- Keeps fingers out of a pool robot's pump outlet while letting about 15 m³ of water an hour through.
- Test: a 12 mm finger must not pass.
- z 0 is the rim of the polypropylene duct that it sits on, z up, mm. Duct: bore 57.4, outside 61.2 at the rim; below it a bead, 62.8 across, from z -6.5 to -7, then 61.8 across.
- The propeller's blades end at z -20. Its hub is 20 across.
- The lid's outlet collar begins at z 6.7.
- It must come off for cleaning without tools and not shake loose. Pump force up to 13 N upward.
- Chlorinated water, some sun through the outlet.
- Yearly need: 20,000.

Twelve spokes and two inner rings, at radii 8 and 19, divide the outlet. The largest round thing that passes is 9.2 mm, against the 12 mm finger. About 70% of the bore stays open.

- The innermost ring has a floor, because its opening would be the widest. It sits over the propeller's hub, where little water flows, and has a 4 mm hole to drain.
- Bars are 1.6 thick and 5.5 high: thin across the flow and deep along it, for stiffness. They end 1.2 below the lid's collar.
- A skirt reaches 13 down over the duct. Its lip, 62.0 across, snaps over the 62.8 bead. The bead's underside is square, and a square lip that overlaps it by 0.4 all round does not come off by hand: a pull only jams them together. So the lip's upper face slopes at 30° to the pull, from 63.1 across at z -7.1 to 62.0 at z -8.05. The lip is also cut to three lengths of 8, evenly spaced, since a whole ring would still take hundreds of newtons. Each length bends the skirt out by 0.4. Taken as a strip 2.1 thick that is held 8 above the lip, the skirt is strained by 1.5 × 2.1 × 0.4 / 8² = 2.0%, which PP bears many times. The guard can rise 0.36 before the slopes bear on the bead, which still leaves 0.84 to the lid's collar. Each length should take roughly 25 to 60 N: three hold the pump's 13 N, and a hand can rock them off one at a time. The pull is to be measured on the first mouldings.
- PP suits that snap and the chlorine. The sloped lip also lets the injection mould strip the skirt off its core, so the groove needs no slides; a square lip would hang on the core or shear. Plain PP turns brittle in the sun, so it must be a black, UV-stabilised grade.

CAD program (build123d, mm):

```python
"""Pump guard. The duct's rim, z 0 in the brief, is at z 214.5 here (TOWER_TOP_Z)."""

import math
from build123d import *

ROOT_R = 0.8
DUCT_D = 58
GUARD_Z = 220
GUARD_HUB_R = 8
GUARD_FLOOR, GUARD_DRAIN_D = 1.5, 4  # at the foot of the guard's innermost ring
TOWER_TOP_Z = 214.5
INSIDE = -1
ANYWHERE = (-1000, 1000)


def tan(degrees):
    return math.tan(math.radians(degrees))


def spot(axis, h, u, v):
    """The point at h along an axis; u and v are the other two coordinates, in the order x, y, z."""
    return Vector({"x": (h, u, v), "y": (u, h, v), "z": (u, v, h)}[axis])


def rect(u0, u1, v0, v1, r=0):
    return [(u0, v0, r), (u1, v0, r), (u1, v1, r), (u0, v1, r)]


def outline(axis, h, corners, grow=0):
    """A sketch at h along an axis: corners (u, v) or (u, v, radius), offset outward by grow."""
    flat = [Vector(c[0], c[1]) for c in corners]
    hand = math.copysign(1, sum(a.cross(b).Z for a, b in zip(flat, flat[1:] + flat[:1])))
    place, bends = lambda p: spot(axis, h, p.X, p.Y), []
    for k, corner in enumerate(corners):
        into, out = (flat[k] - flat[k - 1]).normalized(), (flat[(k + 1) % len(flat)] - flat[k]).normalized()
        turn = math.atan2(into.cross(out).Z, into.dot(out))
        p = flat[k] + Vector(into.Y + out.Y, -into.X - out.X) * (hand * grow / (1 + into.dot(out)))
        r = max(corner[2] + grow * hand * math.copysign(1, turn), 0.3) if corner[2:] and corner[2] else 0
        leg = r * math.tan(abs(turn) / 2)
        bends.append([p - into * leg, p + (out - into).normalized() * (r / math.cos(turn / 2) - r), p + out * leg] if r else [p])
    edges = []
    for bend, after in zip(bends, bends[1:] + bends[:1]):
        edges += [Edge.make_three_point_arc(*map(place, bend))] if bend[1:] else []
        edges += [Edge.make_line(place(bend[-1]), place(after[0]))] if (after[0] - bend[-1]).length > 1e-5 else []
    return Face(Wire(edges))


def stack(axis, corners, levels):
    """A ruled loft of one outline through levels (h, grow)."""
    return Solid.make_loft([outline(axis, h, corners, grow).outer_wire() for h, grow in levels], ruled=True)


def prism(axis, corners, a, b, draft=0, grow=0):
    """An outline extruded from a to b, narrowing by draft degrees."""
    if draft:
        return stack(axis, corners, [(a, grow), (b, grow - abs(b - a) * tan(draft))])
    return Solid.extrude(outline(axis, a, corners, grow), spot(axis, b - a, 0, 0))


def turned(axis, at, profile):
    """A revolve about an axis through at, of the closed profile (h, diameter[, corner radius])."""
    section = outline("y", 0, [(p[1] / 2, p[0], *p[2:]) for p in profile])
    way = {"x": Plane.YZ, "y": Plane((0, 0, 0), (0, 0, 1), (0, 1, 0)), "z": Plane.XY}[axis]
    return Solid.revolve(Pos(spot(axis, 0, *at)) * way.location * section, 360, Axis(spot(axis, 0, *at), spot(axis, 1, 0, 0)))


def around(body, count, axis=Axis.Z, start=0):
    return [body.rotate(axis, start + k * 360 / count) for k in range(count)]


def corners(body, way=INSIDE, x=ANYWHERE, y=ANYWHERE, z=ANYWHERE, least=0):
    """The edges of a body's sharp inside or outside corners that lie within limits (those of x hold on both sides) and are longer than least."""
    within = lambda p: all(low - 0.01 <= v <= high + 0.01 for v, (low, high) in zip((abs(p.X), p.Y, p.Z), (x, y, z)))
    normals, found = {}, ShapeList()
    for face in body.faces():
        for edge in face.edges().filter_by(lambda e: all(within(e @ t) for t in (0, 0.3, 0.7, 1)) and e.length > least):
            normal = face.normal_at(edge @ 0.5)
            if way * normal.cross(normals.setdefault(edge, normal)).dot(edge % 0.5) > 0.5:
                found.append(edge)
    return found


d, seat, floor = DUCT_D, TOWER_TOP_Z, TOWER_TOP_Z + GUARD_FLOOR
rib = lambda r: turned("z", (0, 0), [(seat, 2 * r - 1.6), (seat, 2 * r + 1.6), (GUARD_Z, 2 * r + 1.3), (GUARD_Z, 2 * r - 1.3)])
# One of the lip's three lengths. Its upper face slopes at 30 degrees to the pull, so that the guard comes off by hand.
lip = turned("z", (0, 0), [(seat - 6.23, d + 6.1), (seat - 8.05, d + 4), (seat - 9, d + 4.1), (seat - 12.6, d + 6.1)]) & prism("z", rect(-4, 4, 28, 36), seat - 13, seat)
with BuildPart() as guard:
    add(turned("z", (0, 0), [(seat - 13, d + 5.4), (seat - 13, d + 8.4), (GUARD_Z - 3, d + 7.8), (GUARD_Z, d + 3), (GUARD_Z, d + 0.3), (seat, d), (seat, d + 3.6), (seat - 3.5, d + 3.9), (seat - 6.3, d + 5.1)]))
    add(around(lip, 3))
    add([rib(GUARD_HUB_R), rib(19), *around(prism("z", rect(GUARD_HUB_R, d / 2 + 1, -0.8, 0.8), seat, GUARD_Z, 1.5), 12)])
    add(turned("z", (0, 0), rect(seat, floor, GUARD_DRAIN_D, 2 * GUARD_HUB_R)))  # keeps fingers off the impeller
    fillet(corners(guard.part, z=(floor, floor)), ROOT_R)

result = guard.part
```
